- Holds a water radiator upright in a robot's torso, between floor and ceiling plates.
- Datum: z = 0 on the floor plate; x = 0 at the radiator's back face, positive toward the radiator; y = 0 on its middle line.
- Radiator: 120 wide, 30 deep, z = 22.5 to 417.5. M3 threads in its back at y = ±52.5, z = 47.5 and 392.5. Three 120 mm fans blow through it, centred at z = 100, 220, 340.
- Hose barbs screw into its back at y = ±30, z = 32.5, and need a spanner. A 22 mm bleed plug on top is at x = 15, y = 30.
- Floor: M4 threads at x = −15, y = ±8. Ceiling: underside z = 446, M4 screw from above at x = 13, y = −6.
- Load: 1.7 kg with fans and water; 3 g shocks, 50 N.
- One per robot, 100 a year.

The radiator is stiff in itself, so the stand only has to tie it to both plates and stay out of the air. A single 2 mm aluminium sheet does it, laser cut and bent twice.

Behind the radiator the sheet is 120 mm wide, with three 104 mm holes on the fans' centres and four holes for the M3 screws. Below and above it narrows to 32 mm. At the foot that frees the hose barbs, and 26 mm cut-outs round them give a spanner room. On top it passes 3 mm clear of the bleed plug.

The foot bends away from the radiator, where its two screws can be reached. The head bends the other way, over the radiator, and carries a clinched M4 nut, since nobody can hold a loose one there.

Shock decides the thickness. Half of 50 N at the upper screws, 51.5 mm below the head, gives 1.3 N m on 32 × 2 mm. That is 60 MPa, under a third of yield.

CAD program (CadQuery, mm):

```python
"""Radiator stand."""

import cadquery as cq

WALL = 3  # the head's cover, on which the ceiling plate lies
CLEAR = {2: 2.4, 2.5: 2.9, 3: 3.4, 4: 4.5, 5: 5.5, 6: 6.6}
COLLAR_Z0 = 284
FLOOR_T = 6
FLOOR_TOP = COLLAR_Z0 + FLOOR_T
FAN = 120
FAN_HOLES = 52.5
FAN_AT = (-3, -60, 510)
RADIATOR_T, RADIATOR_L, RADIATOR_PORTS, SHEET_T = 30, 395, 30, 2
RADIATOR_PORT_Z = 10 - RADIATOR_L / 2
FLANGE = 22
HEAD_Z0 = 733
HEAD_PLATE_Z = HEAD_Z0 + WALL
SIDES = (1, -1)
FAR = 600

CLINCH = {4: (5.4, 7.9), 5: (6.4, 8.7)}  # shank and body of self-clinching nuts
RADIATOR_X = FAN_AT[0] - RADIATOR_T
RADIATOR_FEET, RADIATOR_HEAD = [(RADIATOR_X - 15, FAN_AT[1] + s * 8) for s in SIDES], (RADIATOR_X + 13, FAN_AT[1] - 6)
FAN_Z = [FAN_AT[2] + k * FAN for k in (-1, 0, 1)]
RADIATOR_SCREWS = [(FAN_AT[1] + s * FAN_HOLES, FAN_AT[2] + t * (FAN + FAN_HOLES)) for s in SIDES for t in SIDES]


def make_radiator_stand():
    """Stands behind the radiator, between floor plate and head plate, the brief's ceiling.
    Drawn where it stands in the robot: the brief's datum is at (-33, -60, 290), with the axes the same way."""
    x, y, t, z0, z1, top = RADIATOR_X, FAN_AT[1], SHEET_T, FLOOR_TOP, HEAD_PLATE_Z, FAN_AT[2] + RADIATOR_L / 2
    r = t  # inside radius of the bends
    outline = [(y - 16, z0), (y + 16, z0), (y + 16, 331), (y + 60, 331), (y + 60, top), (y + 16, top), (y + 16, z1), (y - 16, z1), (y - 16, top), (y - 60, top), (y - 60, 331), (y - 16, 331)]
    blank = (
        cq.Workplane("YZ")
        .polyline(outline).close()
        .extrude(FAR, both=True)
        .edges("|X and (not <Z) and (not >Z)").fillet(3)
    )
    sheet = (
        cq.Workplane("XZ")
        .moveTo(x + FLANGE, z1 - t)
        .lineTo(x + r, z1 - t)
        .tangentArcPoint((x, z1 - t - r), relative=False)
        .lineTo(x, z0 + t + r)
        .tangentArcPoint((x - t - r, z0), relative=False)
        .lineTo(x - FLANGE, z0)
        .lineTo(x - FLANGE, z0 + t)
        .lineTo(x - t - r, z0 + t)
        .tangentArcPoint((x - t, z0 + t + r), relative=False)
        .lineTo(x - t, z1 - t - r)
        .tangentArcPoint((x + r, z1), relative=False)
        .lineTo(x + FLANGE, z1)
        .close()
        .extrude(FAR, both=True)
    )
    web = cq.Workplane("YZ", origin=(x, 0, 0))
    foot = cq.Workplane("XY", origin=(0, 0, z0))
    head = cq.Workplane("XY", origin=(0, 0, z1))
    return (
        sheet.intersect(blank)
        .copyWorkplane(web)
        .pushPoints([(y, z) for z in FAN_Z]).circle(104 / 2).cutBlind(-t)
        .pushPoints(RADIATOR_SCREWS).circle(CLEAR[3] / 2).cutBlind(-t)
        # room for a spanner round each barb
        .pushPoints([(y + s * RADIATOR_PORTS, FAN_AT[2] + RADIATOR_PORT_Z) for s in SIDES]).circle(26 / 2).cutBlind(-t)
        .copyWorkplane(foot)
        .pushPoints(RADIATOR_FEET).circle(CLEAR[4] / 2).cutBlind(t)
        .copyWorkplane(head)
        .pushPoints([RADIATOR_HEAD]).circle(CLINCH[4][0] / 2).cutBlind(-t)
    )


result = make_radiator_stand()
```
